- Bearing tube of a swinging wheel arm on a mobile robot.
- Datum: inner face of the inboard frame plate; distances run outward along the pivot.
- The outboard frame plate's inner face is at 175.
- Arm: 12 mm steel plate with a 32 mm bore, from 91 to 103.
- A 20 mm fixed pin runs right across. The arm turns on it through two flanged bronze bushes, 24 outside and 20 long, with 30 × 2 flanges, one at each end.
- Each end also needs a 2 mm shim and 0.25 mm of play.
- Motion: ±2.5°, slow and frequent.
- Worst load: 5.8 kN across the axis, from the arm.
- Both bushes must be in line once the arm is attached.
- Annual need: 2,000.

The length follows from the gap: 175 − 2 × (2 + 2 + 0.25) = 166.5 mm. Using nearly all of it sets the bushes far apart, which steadies the arm against side loads.

I turn the hub from thick-walled S355 tube, since it is round throughout and has to be welded to the arm. The body is 35 mm. It steps down to 32 mm at 86.75 mm from the inboard end, and that shoulder sets the arm's place before welding.

The bore is one 24 mm diameter from end to end. After welding it is reamed in a single pass, so both bush seats are in line whatever the heat has moved.

With the load at the arm and the bushes near the ends, the bending moment is about 209 N·m. The thinner 32/24 section sees 96 MPa, well under the yield of 355.

The part in CadQuery (millimetres):

```python
"""Rocker hub. Welded through the rocker, which is the wheel arm, against its shoulder, and then reamed right through; a bush sits in each end.
z runs outward from the hub's inboard end, which lies 4.25 outward of the inboard frame plate's inner face."""

import cadquery as cq

LEAD_IN = 0.5
PLATE = 6
LONG_X = 149
SIDE_X = 330
ROCKER_X = 243
PIVOT_D = 20
PIVOT_PLAY = 0.25
PIVOT_SHIM = (28, PIVOT_D, 2)  # DIN 988; each end is packed with 0 to 4 mm, to suit the frame as welded
PIVOT_BUSH = (24, 20, 30, 2)  # outside, length, flange, its thickness
PIVOT_X, PIVOT_SPAN = LONG_X + PLATE / 2, SIDE_X - LONG_X - PLATE  # inner face of the inboard frame plate, from the robot's middle, and the gap to the outboard plate
HUB_D, HUB_SEAT, HUB_GAP = 35, 32, PIVOT_SHIM[2] + PIVOT_PLAY + PIVOT_BUSH[3]
HUB_X, HUB_LENGTH = PIVOT_X + HUB_GAP, PIVOT_SPAN - 2 * HUB_GAP


seat, shoulder = HUB_SEAT / 2 - 0.04, ROCKER_X - HUB_X
hub = (
    cq.Workplane("XY")
    .circle(HUB_D / 2)
    .extrude(shoulder)
    .faces(">Z")
    .workplane()
    .circle(seat)
    .extrude(HUB_LENGTH - shoulder)
    .faces(">Z")
    .edges()
    .chamfer(LEAD_IN)
    .faces(">Z")
    .workplane()
    .hole(PIVOT_BUSH[0])
    .edges("%CIRCLE")
    .edges(cq.selectors.RadiusNthSelector(0))
    .chamfer(LEAD_IN)
)

result = hub
```
